Design the piece that brings one liquid line and one air line through a bottle cap. A threaded ring presses it down and must turn freely around it.

Datum: the ring's top face, upward positive.
- Ring: 25.4 mm hole through a 2 mm top; below that a 35 mm recess. The top's underside is a shallow cone, from -2 mm at the recess's wall up to -1.8 mm at the hole. The piece goes in from below, past a thread crest of 35 mm, and must rise with the ring.
- Bottle rim: at -4.7 mm, from 30.6 to 34 mm diameter.
- Gasket: silicone, 27.5 x 33.6 x 1.5 mm, carried by this piece and squeezed by 20%.
- Tubing: soft, 3.2 mm bore, 6.4 mm outside. Two tubes leave upward, each with a tie 8.2 mm over its band. One hangs down inside, in line with the liquid port, and must pass an 18.5 mm throat 30 mm below.

Liquid flows at 1 mL/s and up to 1 bar. No adhesive. It is gamma sterilised; we need 20,000 a year.

Everything hangs on the seal face, so the height stack comes first. The gasket is 1.2 mm thick when squeezed, which puts the flange's underside at -3.5 mm and makes the flange 1.5 mm thick. At 34.6 mm across it passes the thread. A 28.2 mm spigot stretches the gasket slightly and carries it.

A 25 mm boss runs in the ring with 0.2 mm of play all round. Its 26.2 mm bead snaps through the hole and makes the piece rise with the ring.

The ports are 14 mm apart, which leaves 5.8 mm between the tie bands. Their barbs have 4.15 mm crests, stretching the tube by 30%, and stems that narrow to 3.5 mm behind them. The lower spigot is plain, so it draws straight off the core, and still stretches its tube by a quarter.

I mould it in medical polypropylene. Two slides free barbs and bead, while one core forms the whole seal face without a seam. The boss is hollowed to a 1.8 mm wall.

The part in FreeCAD (millimetres):

```python
"""Port insert. z = 0 is the top of the cap ring, which turns between the flange and the snap bead."""

import FreeCAD as App
import Part
from FreeCAD import Vector

CEILING = 2
BOSS_D, BOSS_H, BOSS_BEAD_D, INSERT_WALL, PLAY = 25, 3, 26.2, 1.8, 0.2
FLANGE_D, FLANGE_H, SEAT_CONE, SPIGOT_D, SPIGOT_H = 34.6, 1.5, 0.2, 28.2, 3
PORT_X, PAD_D, PAD_H = 7, 9, 1
BARB_ROOT, BARB_NECK, BARB_CREST, BARB_TIP, BARB_LENGTH, BARB_CONE = 4.1, 3.5, 4.15, 3.1, 9.5, 4
BARB_BORE, THROAT, DIP_STEM = 2.25, 2, 4


def turned(points):
    """A solid of revolution from (radius, place along the axis) corners."""
    corners = [Vector(r, 0, z) for r, z in points]
    profile = Part.Face(Part.makePolygon(corners + corners[:1]))
    return profile.revolve(Vector(0, 0, 0), Vector(0, 0, 1), 360)


def barb(root):
    """Outline of a hose barb for 3.2 mm bore, from its root to its tip; the stem thickens toward the root, where it is bent most."""
    tip = root + BARB_LENGTH
    crest = tip - BARB_CONE
    return [(BARB_ROOT / 2 + 0.3, root), (BARB_ROOT / 2, root + 0.3), (BARB_NECK / 2, crest), (BARB_CREST / 2, crest), (BARB_NECK / 2 + 0.05, tip - 0.5), (BARB_TIP / 2, tip)]


boss, hollow, under = BOSS_D / 2, BOSS_D / 2 - INSERT_WALL, BOSS_H - INSERT_WALL
seal = -CEILING - FLANGE_H
pad = BOSS_H + PAD_H
low, tip = under - BARB_LENGTH, pad + BARB_LENGTH
bead, rim, spigot = BOSS_BEAD_D / 2, FLANGE_D / 2, SPIGOT_D / 2
crown = [(0, BOSS_H), (boss - 0.1, BOSS_H - 0.3), (bead, 0.8), (bead, 0.5), (boss, PLAY)]
flange = [(boss, SEAT_CONE - CEILING), (rim, -CEILING), (rim, seal)]
gasket_seat = [(spigot, seal), (spigot, seal - SPIGOT_H), (spigot - 1.3, seal - SPIGOT_H), (spigot - 1.5, seal)]
inside = [(hollow + 0.1, seal), (hollow, under), (0, under)]

body = turned(crown + flange + gasket_seat + inside)
port = turned([(0, BOSS_H - 0.5), (PAD_D / 2, BOSS_H - 0.5), (PAD_D / 2 - 0.2, pad - 0.15), *barb(pad), (0, tip)])
for x in (-PORT_X, PORT_X):
    body = body.fuse(port.translated(Vector(x, 0, 0)))
# Plain spigot, which stretches the dip tube by a quarter and draws straight out of the core
dip = turned([(0, low), (BARB_TIP / 2, low), (DIP_STEM / 2, low + 1.5), (BARB_CREST / 2, under), (0, under)])
body = body.fuse(dip.translated(Vector(PORT_X, 0, 0))).removeSplitter()
bore = turned([(0, low), (BARB_BORE / 2, low), (THROAT / 2, under), (BARB_BORE / 2, tip), (0, tip)])
for x in (-PORT_X, PORT_X):
    body = body.cut(bore.translated(Vector(x, 0, 0)))

result = body.removeSplitter()
Part.show(result)
```
